- Job: front end of a servo motor. It bolts the motor to the machine and holds the fixed bearing and the shaft seal.
- Datum: mounting face; plus is toward the motor.
- Machine: flange 130 square, pilot 110 h7 and 7 high, four 9 mm holes on a 145 circle at 45°.
- Bearing: 52 outside, from +4 to +19, held both ways. It brings 790 N radially and 445 N forward.
- Seal: 40 outside, 7 wide, front face at -6.
- Motor tube: end face at +12, bore 120. Four M8 bolts come from behind at (-34, 57.5) and each further 90°; their tips end at +4 and each pulls 6.3 kN.
- Keep clear: winding parts from +15 rearward between radius 37 and 41, and from +19.5 out to radius 58; a 39 mm shaft collar from +26.
- Coolant outside; the joint to the tube must be tight to IP65.
- 5,000 a year.

The flange is 12 mm thick beside much thinner walls. Pressure casting would leave pores in it, so I pour A356 into a steel die by gravity; 5,000 a year pays for that die.

A pocket cored from behind leaves a 4 mm floor round the seal. Eight ribs tie the bearing hub to the rim. Their crests stop at +10, 5 mm short of the winding parts. The pocket's walls lean 2.5°, and turned faces carry 1 mm of stock.

The bearing sits against a shoulder at +4, relieved to 45 mm so that it touches the outer ring only. A circlip groove of 55 mm at +19 holds it from behind.

The spigot enters the tube by 6 mm and carries an O-ring groove. A 2 mm cord in 1.55 mm of depth is squeezed by about a fifth. The tie bolts get 8 mm of thread, one diameter, in the flange itself. They lie outside the O-ring, so their through holes need no seal.

The model, in CadQuery:

```python
"""Front shield."""

import math
import cadquery as cq

FRAME = 130
LEAD_IN = 0.5
DRAFT = 1
CORE_DRAFT = 2.5
SHIELD_STOCK = 1
SPIGOT_PLAY = 0.08  # H8 f7
FLANGE_T, FLANGE_CORNER = 12, 8
PILOT_D, PILOT_H, PILOT_PLAY = 110, 7, 0.02
RECESS_D, RECESS_DEPTH = 90, 1
MOUNT_PCD, MOUNT_HOLE = 145, 9
SEAL_D, SEAL_W, SEAL_STOP_D = 40, 7, 36
SEAL_AT = RECESS_DEPTH - PILOT_H
SHIELD_WALL, POCKET_R = 4, 3
RIBS, RIB_PCD, RIB_L, RIB_T, RIB_TOP, RIB_ROOT_R = 8, 85, 32, 4, 10, 1.5
SPIGOT_L, SPIGOT_IN_D = 6, 112
RING_GROOVE_W = 2.7
RING_GROOVE_DEPTH = 1.55
RING_LAND = 1.5
FRONT_BEARING, FRONT_BEARING_AT = (25, 52, 15), 4  # 6205: bore, outside, width
FRONT_HUB_D, FRONT_HUB_END, FRONT_RELIEF_D = 61, 24, 45
BORE_CLIP_GROOVE_D = 55
BORE_CLIP_GROOVE_W = 2.15
BORE_CLIP_AT = FRONT_BEARING_AT + FRONT_BEARING[2]
TIE_X = -34
TIE_Y = 57.5
TIE_M = 8
FRONT_BORE = 120


def polar(radius, angle):
    return radius * math.cos(math.radians(angle)), radius * math.sin(math.radians(angle))


def lean(depth, angle=CORE_DRAFT):
    """How far a drafted wall leans over that depth."""
    return depth * math.tan(math.radians(angle))


TIE_POINTS = [(TIE_X, TIE_Y), (-TIE_Y, TIE_X), (-TIE_X, -TIE_Y), (TIE_Y, -TIE_X)]
MOUNT_POINTS = [polar(MOUNT_PCD / 2, 45 + 90 * k) for k in range(4)]


def section(points, plane="XZ"):
    """Half a section to revolve about Z, from corners (radius, z) or (radius, z, fillet)."""
    corners = [p[:2] for p in points]
    sketch = cq.Sketch().polygon([*corners, corners[0]])
    for p in points:
        if len(p) > 2:
            sketch = sketch.vertices(cq.selectors.NearestToPointSelector((*p[:2], 0))).fillet(p[2]).reset()
    return cq.Workplane(plane).placeSketch(sketch)


def spigot_outline(bore, root, way):
    """A shield's spigot with its O-ring groove, from its root outward."""
    r = (bore - SPIGOT_PLAY) / 2
    floor = bore / 2 - RING_GROOVE_DEPTH
    steps = [(r, 0), (r, RING_LAND), (floor, RING_LAND), (floor, RING_LAND + RING_GROOVE_W), (r, RING_LAND + RING_GROOVE_W), (r, SPIGOT_L - LEAD_IN), (r - LEAD_IN, SPIGOT_L)]
    return [(x, root + way * z) for x, z in steps]


def rib_roots(pocket, crest):
    """The edges where the ribs just cut from a pocket meet its floor and walls."""
    rib_faces = pocket.faces("%PLANE").filter(lambda f: abs(f.normalAt().z) < 0.1 or abs(f.Center().z - crest) < 0.01)
    return rib_faces.edges().filter(lambda e: e.geomType() != "LINE" or abs(e.Center().z - crest) > 0.1)


def front_shield_casting():
    stock = SHIELD_STOCK
    nose, back = -PILOT_H - stock, FLANGE_T + stock
    spigot, hub, floor = back + SPIGOT_L, FRONT_HUB_END + stock, SEAL_AT + SHIELD_WALL
    pilot, rim, ledge = PILOT_D / 2 + stock, FRONT_BORE / 2 + stock, PILOT_D / 2 - SHIELD_WALL - 1
    seat, neck, seal = FRONT_BEARING[1] / 2 - stock, SEAL_STOP_D / 2 - stock, SEAL_D / 2 - stock
    seat_floor, seal_floor = FRONT_BEARING_AT + stock, SEAL_AT + SEAL_W - stock

    flange = (
        cq.Sketch()
        .rect(FRAME, FRAME)
        .vertices().chamfer(FLANGE_CORNER)
        .reset()
        .vertices().fillet(1.5)
        .reset()
    )
    part = (
        cq.Workplane("XY", origin=(0, 0, -stock))
        .placeSketch(flange)
        .extrude(FLANGE_T + 2 * stock, taper=DRAFT)
        .union(section([(0, nose), (pilot, nose), (pilot + lean(PILOT_H), -stock), (0, -stock)]).revolve())
        .union(section([(0, back), (rim + lean(SPIGOT_L), back), (rim, spigot), (FRONT_HUB_D / 2 + 2, spigot), (FRONT_HUB_D / 2 + 2, hub), (0, hub)]).revolve())
    )

    # cored from behind, between ribs
    ribs = (
        cq.Workplane("XY", origin=(0, 0, floor))
        .polarArray(RIB_PCD / 2, 180 / RIBS, 360, RIBS)
        .rect(RIB_L, RIB_T + 2 * lean(RIB_TOP - floor))
        .extrude(RIB_TOP - floor, taper=CORE_DRAFT)
    )
    pocket = section([(FRONT_HUB_D / 2, hub), (FRONT_HUB_D / 2 + lean(hub - floor), floor, POCKET_R), (ledge - lean(SHIELD_WALL - floor), floor, POCKET_R), (ledge, SHIELD_WALL, 2),
                      (SPIGOT_IN_D / 2 - lean(spigot - SHIELD_WALL), SHIELD_WALL, POCKET_R), (SPIGOT_IN_D / 2, spigot), (SPIGOT_IN_D / 2, hub)]).revolve().cut(ribs)
    pocket = rib_roots(pocket, RIB_TOP).fillet(RIB_ROOT_R)

    bore = section([(0, hub), (seat, hub), (seat - lean(hub - seat_floor, 2), seat_floor, 2), (neck, seat_floor), (neck - lean(seat_floor - seal_floor), seal_floor), (seal - lean(SEAL_W), seal_floor, 1),
                    (seal, SEAL_AT - stock), (RECESS_D / 2 - 2 * stock, SEAL_AT - stock), (RECESS_D / 2 - stock, nose), (0, nose)]).revolve()
    return part.cut(pocket).cut(bore)


def front_face_outline():
    """The turned front of the shield, from the seal's stop outward."""
    pilot, seal = (PILOT_D - PILOT_PLAY) / 2, SEAL_D / 2
    return [(SEAL_STOP_D / 2, SEAL_AT + SEAL_W), (seal, SEAL_AT + SEAL_W), (seal, SEAL_AT + LEAD_IN), (seal + LEAD_IN, SEAL_AT), (RECESS_D / 2 - RECESS_DEPTH, SEAL_AT), (RECESS_D / 2, -PILOT_H),
            (pilot - LEAD_IN, -PILOT_H), (pilot, LEAD_IN - PILOT_H), (pilot, 0)]


def front_seat_outline():
    """The front bearing's seat, from its mouth inward; the shoulder touches the outer ring only."""
    r = FRONT_BEARING[1] / 2
    return [(r + LEAD_IN, FRONT_HUB_END), (r, FRONT_HUB_END - LEAD_IN), (r, FRONT_BEARING_AT), (FRONT_RELIEF_D / 2, FRONT_BEARING_AT), (FRONT_RELIEF_D / 2 - LEAD_IN, FRONT_BEARING_AT - LEAD_IN),
            (SEAL_STOP_D / 2, FRONT_BEARING_AT - LEAD_IN), (SEAL_STOP_D / 2, SEAL_AT + SEAL_W)]


far = FRONT_HUB_END + 2
front_turning = section([(0, SEAL_AT + SEAL_W), *front_face_outline(), (FRAME, 0), (FRAME, -far), (0, -far)]).revolve()
back_turning = section([(FRAME, FLANGE_T), *spigot_outline(FRONT_BORE, FLANGE_T, 1), (FRONT_HUB_D / 2 + 5, FLANGE_T + SPIGOT_L), (FRONT_HUB_D / 2 + 5, FRONT_HUB_END),
                        *front_seat_outline(), (0, SEAL_AT + SEAL_W), (0, far), (FRAME, far)]).revolve()
clip_groove = cq.Workplane("XY", origin=(0, 0, BORE_CLIP_AT)).circle(BORE_CLIP_GROOVE_D / 2).extrude(BORE_CLIP_GROOVE_W)
mount_holes = cq.Workplane("XY").pushPoints(MOUNT_POINTS).circle(MOUNT_HOLE / 2).extrude(far, both=True)
tie_holes = cq.Workplane("XY").pushPoints(TIE_POINTS).circle(TIE_M / 2).extrude(far, both=True)

result = (
    front_shield_casting()
    .cut(front_turning)
    .cut(back_turning)
    .cut(clip_groove)
    .cut(mount_holes)
    .cut(tie_holes)
)
```
